- Interrupts the beams of three fork sensors as a carriage moves along its axis.
- Datum: x from the carriage's side face, y from its middle, z from the bed, mm.
- Carriage: flat side from z 45.5 to 77, M3 threads at y ±25, z 57, 5 deep.
- Forks: gap 6 wide, centred on x 11, open at the top, from z 11 to 17.
- The beams must be cut by edges at y 15 and y 45, one for each direction.
- After a limit trips, the carriage can run on another 17; the beam must stay cut.
- Between carriage and forks stand brackets up to z 32, with screw heads out to x 4.4.
- Speed 0.9 m/s; 1,000 a year; dry indoor air.

This is a light shutter, so 1 mm DC01 is enough: laser-cut, bent twice, zinc plated.

A strip 10 high lies on the carriage's side and takes two M3 screws 50 apart, which hold it square. From it a tongue steps outward at z 47, well above the brackets, and hangs down as a vane. The vane stands at x 10.5 to 11.5, in the middle of the fork with 2.5 on each side, and clears the screw heads by 6.

It ends at z 12.5, so it dips 4.5 into the fork and stays 1.5 off its floor.

The two working edges set its width at 30. That also covers the 17 mm of overrun, so a tripped limit can't switch back on before the carriage stands still. The inside corner where the tongue meets the strip is rounded by 1.

CAD program (CadQuery, mm):

```python
"""Sensor flag."""

import cadquery as cq

CLEAR = {3: 3.4, 4: 4.5, 5: 5.5, 6: 6.6}
FLAG_HOLE_Y = 25
FLAG_HOLE_Z = 57
SHEET_CORNER = 2
SENSOR_X = 11
FLAG_T, FLAG_H, FLAG_END, FLAG_STEP_Z, VANE_Y, VANE_Z = 1, 10, 6, 47, (15, 45), 12.5


def outline(corners):
    """A face inside corners (x, y) or (x, y, radius)."""
    points = [c[:2] for c in corners]
    face = cq.Sketch().polygon(points + points[:1])
    for x, y, radius in [c for c in corners if len(c) > 2]:
        face = face.reset().vertices(cq.selectors.NearestToPointSelector((x, y, 0))).fillet(radius)
    return face.reset()


def flag_leg(bottom):
    """The sensor flag's leg on the carriage, as (y, z), with its strip running straight down to bottom."""
    low, high, end = FLAG_HOLE_Z - FLAG_H / 2, FLAG_HOLE_Z + FLAG_H / 2, -FLAG_HOLE_Y - FLAG_END
    return [(VANE_Y[1], bottom), (VANE_Y[1], high, SHEET_CORNER), (end, high, SHEET_CORNER), (end, low, SHEET_CORNER), (VANE_Y[0], low, 1), (VANE_Y[0], bottom)]


vane, step, t = SENSOR_X + FLAG_T / 2, FLAG_STEP_Z, FLAG_T
flag = (
    cq.Workplane("XZ", origin=(0, VANE_Y[0], 0))
    .placeSketch(outline([(0, FLAG_HOLE_Z), (0, step - t, 2 * t), (vane - t, step - t, t), (vane - t, VANE_Z), (vane, VANE_Z), (vane, step, 2 * t), (t, step, t), (t, FLAG_HOLE_Z)]))
    .extrude(VANE_Y[0] - VANE_Y[1])
    .edges("|X")
    .edges("<Z")
    .fillet(SHEET_CORNER)
)
leg = cq.Workplane("YZ").placeSketch(outline(flag_leg(step + t))).extrude(t)
holes = (
    cq.Workplane("YZ")
    .pushPoints([(s * FLAG_HOLE_Y, FLAG_HOLE_Z) for s in (-1, 1)])
    .circle(CLEAR[3] / 2)
    .extrude(t)
)

result = flag.union(leg).cut(holes)
```
